This piece seals the joint between a garden tap and a hose. It lies in the hose's nut, on a flat brass seat, which is the datum.

- Seat: flat from 16.3 to 23.5 mm diameter.
- Nut: from the seat to 3.5 mm in front of it, a groove of 28.2 mm diameter surrounds the piece. Then comes a 3/4-11.5 NH thread, 24.6 mm clear. The piece is pushed in by thumb through this thread and must not fall out when the tap is unscrewed.
- The loose nut needs at least 0.2 mm of end play.
- Mating ends: flat rims, about 21 to 24 mm across. The shortest is 12 mm from rim to flange, and the nut's mouth is 14 mm in front of the seat. Even then the squeeze must be 15% or more.
- Cold water at 5.5 bar, 34 bar once; years outdoors.

Make 200,000 a year.

A 12 mm end in a 14 mm deep nut stops 2 mm from the seat, so the washer has to be thicker than that. At 3 mm it can be squeezed by 1 mm, a third, and the groove still leaves 0.5 mm of play for the nut.

The body is 25 mm across with a 16 mm bore, which covers both the seat and the mating rims. Plain, it would catch behind the 24.6 mm thread by only 0.2 mm a side. So the front 1 mm widens into a rim of 27.6 mm, which catches by 1.5 mm. It is thin enough to fold on its way through the thread and opens again in the groove, with 0.3 mm to spare all round.

EPDM keeps its spring in water, sun and ozone. The washer is compression moulded, with the flash kept off both sealing faces.

The part in CadQuery (millimetres):

```python
"""Sealing washer. The brass seat is at SEAL_Z, 5.8 mm in front of z = 0, and +z points to the nut's mouth."""

import cadquery as cq

NUT_Z = 1.8
LIP_T = 2
COLLAR_T = 2
SEAL_D, SEAL_BORE, SEAL_T = 25, 16, 3  # garden hose washer
RIM_D, RIM_T = 27.6, 1  # thin rim that catches behind the nut's thread
COLLAR_Z = NUT_Z + LIP_T
SEAL_Z = COLLAR_Z + COLLAR_T

washer = (
    cq.Workplane("XY", origin=(0, 0, SEAL_Z))
    .circle(SEAL_D / 2)
    .extrude(SEAL_T)
    .faces(">Z")
    .workplane()
    .circle(RIM_D / 2)
    .extrude(-RIM_T)
    .faces(">Z")
    .workplane()
    .hole(SEAL_BORE)
)

result = washer
```
